Each swing cylinder of the breaker boom is carried partway along its barrel and must swivel about a vertical axis, through about 23 degrees. Design what joins the barrel to its two bearings. The barrel is a welded steel tube, 130 mm outside. Measured from the barrel's axis, the lower bush's running face is at 92 mm and the upper one's at 92.5 mm. Both bushes are bored 60 mm, are 44.5 mm deep, have a 6 mm chamfer at the mouth and a grease groove halfway along. Grease arrives at the outer end of each bearing through an M14 x 1.5 connector. The cylinder pushes with 190 kN at 200 bar, reversing at every swing. It sits inside the base, in dust. Eighty a year.

Each bearing takes 95 kN, acting about 22 mm out from the shoulder. On a 59.8 mm journal that bends the root with 2.1 kN m, or 101 MPa before any notch effect. As the load reverses, the root decides the life.

So ring and journals are one piece of S355, with no weld at the root. The blank is flame-cut from 80 mm plate and bored 130.4 mm to slip over the barrel. Both journals are turned on it before it is welded there. Each runs into its shoulder, 92 mm from the axis, with a 6 mm radius, which the bush's chamfer clears.

The ring is 180 mm wide across the barrel, which leaves about 25 mm of wall. Each journal is 48.5 mm long and stands about 4 mm out of its bush, where the connector screws in. An axial hole and a 6 mm cross hole take grease to the groove.

The part in CadQuery (millimetres):

```python
"""Trunnion block. The barrel's axis is z, and the ring lies from z = 0 to 80. The journals lie along y, which is upright in the machine."""

import math
import cadquery as cq

BUSH_PLAY = 0.2
PIN_OUT = 4
BOSS_GAP = 0.2
SEAT_T = 40
TRUNNION_BLOCK, TRUNNION_D, TRUNNION_SHOULDER = (160, 80), 60, 92
TRUNNION_BUSH = (75, 90, 4.5)
JOURNAL_ROOT = 6  # the radius from each journal into its shoulder, and the chamfer in the bush that clears it
JOURNAL_L = TRUNNION_BUSH[2] + SEAT_T
M14_D, M14_DRILL, M14_STUD = 14, 12.5, 12
TUBE_D = 130

TRUNNION_BORE = TUBE_D + 2 * BOSS_GAP
TRUNNION_END = TRUNNION_SHOULDER + JOURNAL_L + PIN_OUT

width, thickness = TRUNNION_BLOCK
middle = (0, 0, thickness / 2)


def trunnion_ring():
    """A ring round the barrel, with a square stub for each journal."""
    stubs = cq.Workplane("XY").rect(thickness, 2 * TRUNNION_SHOULDER).extrude(thickness)
    return (
        cq.Workplane("XY")
        .rect(width + 20, width)
        .extrude(thickness)
        .edges("|Z")
        .fillet(35)
        .union(stubs)
    )


def journal_holes():
    """The room that the drills and taps leave in the journal on +y."""
    r, deep = M14_DRILL / 2, JOURNAL_L / 2 + PIN_OUT + 4
    tap_depth = M14_STUD + 3  # Tapped 3 deeper than its stud is long
    port = (
        cq.Workplane("XY", origin=middle)
        .polyline([
            (0, TRUNNION_END),
            (M14_D / 2, TRUNNION_END),
            (M14_D / 2, TRUNNION_END - tap_depth),
            (r, TRUNNION_END - tap_depth),
            (r, TRUNNION_END - deep),
            (0, TRUNNION_END - deep - r / math.tan(math.radians(59))),
        ])
        .close()
        .revolve(360, (0, 0), (0, 1))
    )
    cross = (
        cq.Workplane("YZ", origin=middle)
        .center(TRUNNION_SHOULDER + JOURNAL_L / 2, 0)
        .circle(6 / 2)
        .extrude(TRUNNION_D / 2)
    )
    return port.union(cross)


def make_trunnion_block():  # both journals are turned on it and greased through their ends
    journals = (
        cq.Workplane("XZ", origin=middle)
        .circle((TRUNNION_D - BUSH_PLAY) / 2)
        .extrude(TRUNNION_END, both=True)
        .faces("<Y or >Y")
        .chamfer(2)
    )
    piece = trunnion_ring().union(journals)
    piece = (
        piece.edges("%CIRCLE")
        .filter(lambda edge: math.isclose(abs(edge.Center().y), TRUNNION_SHOULDER, abs_tol=1e-4))
        .fillet(JOURNAL_ROOT)
    )
    bore = cq.Workplane("XY").circle(TRUNNION_BORE / 2).extrude(thickness)
    piece = piece.cut(bore).edges(cq.selectors.RadiusNthSelector(-1)).chamfer(1)
    drilled = journal_holes()
    return piece.cut(drilled).cut(drilled.mirror("XZ"))


result = make_trunnion_block()
```
